Below the main switch of an indoor consumer unit, a live 230 V busbar needs an insulating guard that keeps a 12.5 mm finger and the incoming cables off it, and that goes on from below without tools. The bar is an L of 3 mm copper, 24 mm wide: its flange runs 18 mm back from the front face of its upright, and the switch's underside lies 12.5 mm above the flange's lower face. Measured from one side edge, cables of 7.6 mm diameter leave the flange's rear edge at 9.5 and 19.5 mm, with their axes 3 mm below its lower face, each from a copper sleeve 6 mm square and 12 mm long under the flange; the case's floor is 30 mm below the flange, and 50,000 guards are made a year.

This is a cup that snaps over the flange. It is moulded in flame-retardant polycarbonate, which insulates and lets the walls spring over the bar. They are 1.2 mm thick and drafted by 0.6°.

The inside clears the flange by about 0.3 mm all round. The rim ends 5.5 mm below the switch, too narrow a gap for a 12.5 mm finger. In the rear wall two notches of 7.9 mm diameter pass the cables. They are open to the rim, so the cup can rise past cables that are already fixed.

Two ribs stand on the floor, one between the sleeves and one beside them, and bear on the flange's lower face. Two barbs on the side walls catch 0.6 mm over its upper face, with 0.05 mm of play, and slope at the top so that the bar spreads them.

Below each barb the floor has a slot about 1.9 mm wide. Through it the tool forms the barb's underside without a slide.

The model, in CadQuery:

```python
"""Feed shroud. A cup that snaps over the feed busbar's flange from below, and keeps fingers and incoming cables off the bar and its sleeves.

X points to the front, Y up, and Z to the left as seen from the front. The flange's lower face is at Y = -55.5, the front face
of the bar's upright at X = 19, and the side edge from which the cables are measured at Z = -3.5.
"""

import math
import cadquery as cq

HOOK_W = 6
HOOK_BARB = 0.6
HOOK_LEAD = 2.4
HOOK_WINDOW = 1.4
HOOK_ROOT_W = 7
SHUT_OFF = 3  # the lean of an edge at which the halves of a mould shut on each other
WALL = 1.2
DRAFT = 0.6
SNUG = 0.05
GLIDE = 0.15
LOOSE = 0.2
SUNK = WALL / 2
CLAMP_U = 19
FEED_T = 3
FEED_V = -54
FEED_FLANGE_U = 1
FEED_W = (-3.5, 20.5)
FEED_WELDS = (16, 6)
FEED_SLEEVE = 6
FEED_CABLE_D = 7.6
FEED_SLEEVE_V = FEED_V - (FEED_T + FEED_SLEEVE) / 2
SHROUD_V, SHROUD_BARB_U = (FEED_SLEEVE_V - FEED_CABLE_D / 2 - SUNK, -48.5), FEED_FLANGE_U + 8  # its floor and its rim
SHROUD_SEAT = FEED_V + FEED_T / 2 + SNUG


def shroud_block(grown, start, end, draft):
    """The feed busbar seen from below, in (Z, X), grown all round and extruded from start to end along Y."""
    plan = (
        cq.Sketch()
        .rect(FEED_W[1] - FEED_W[0] + 2 * grown, CLAMP_U - FEED_FLANGE_U + 2 * grown)
        .vertices()
        .fillet(grown + LOOSE)
    )
    middle = ((FEED_FLANGE_U + CLAMP_U) / 2, start, sum(FEED_W) / 2)
    return cq.Workplane("ZX", origin=middle).placeSketch(plan).extrude(end - start, taper=draft)


def shroud_windows():
    """The tapering rooms from the floor's underside up to both barbs."""
    under = SHROUD_V[0] - WALL
    return (
        cq.Workplane("ZX", origin=(0, under, 0))
        .pushPoints([(edge, SHROUD_BARB_U) for edge in FEED_W])
        .rect(2 * HOOK_WINDOW, HOOK_ROOT_W)
        .extrude(SHROUD_SEAT - under, taper=SHUT_OFF)
        .intersect(shroud_block(2 * LOOSE + SNUG, under, SHROUD_SEAT, DRAFT))
    )


def shroud_notch(w):
    """The way out for a feed, drawn in (Y, Z)."""
    r, rim = FEED_CABLE_D / 2 + GLIDE, SHROUD_V[1]
    mouth = r + (rim - FEED_SLEEVE_V) * math.tan(math.radians(SHUT_OFF))
    return (
        cq.Workplane("YZ", origin=(FEED_FLANGE_U - 2 * WALL, 0, 0))
        .moveTo(FEED_SLEEVE_V, w - r)
        .threePointArc((FEED_SLEEVE_V - r, w), (FEED_SLEEVE_V, w + r))
        .lineTo(rim, w + mouth)
        .lineTo(rim, w - mouth)
        .close()
        .extrude(2 * WALL)
    )


(floor, rim), seat = SHROUD_V, SHROUD_SEAT
barb = [(0, SUNK), (0, -HOOK_BARB), (SUNK, -HOOK_BARB), (HOOK_LEAD, SUNK)]

shroud = shroud_block(WALL + LOOSE, floor - WALL, rim, -DRAFT).cut(shroud_block(LOOSE, floor, rim, -DRAFT))
for w in FEED_WELDS:
    shroud = shroud.cut(shroud_notch(w))

pads = (
    cq.Workplane("ZX", origin=(0, floor, 0))
    .pushPoints([(w, SHROUD_BARB_U) for w in (SUNK, sum(FEED_WELDS) / 2)])
    .rect(WALL + LOOSE, HOOK_W)
    .extrude(FEED_V - FEED_T / 2 - floor, taper=DRAFT)
)
shroud = shroud.union(pads).cut(shroud_windows())

for edge, way in zip(FEED_W, (-1, 1)):
    shroud = shroud.union(
        cq.Workplane("YZ", origin=(SHROUD_BARB_U, 0, 0))
        .polyline([(seat + v, edge + way * w) for v, w in barb])
        .close()
        .extrude(HOOK_W / 2 - LOOSE, both=True)
    )

result = shroud
```
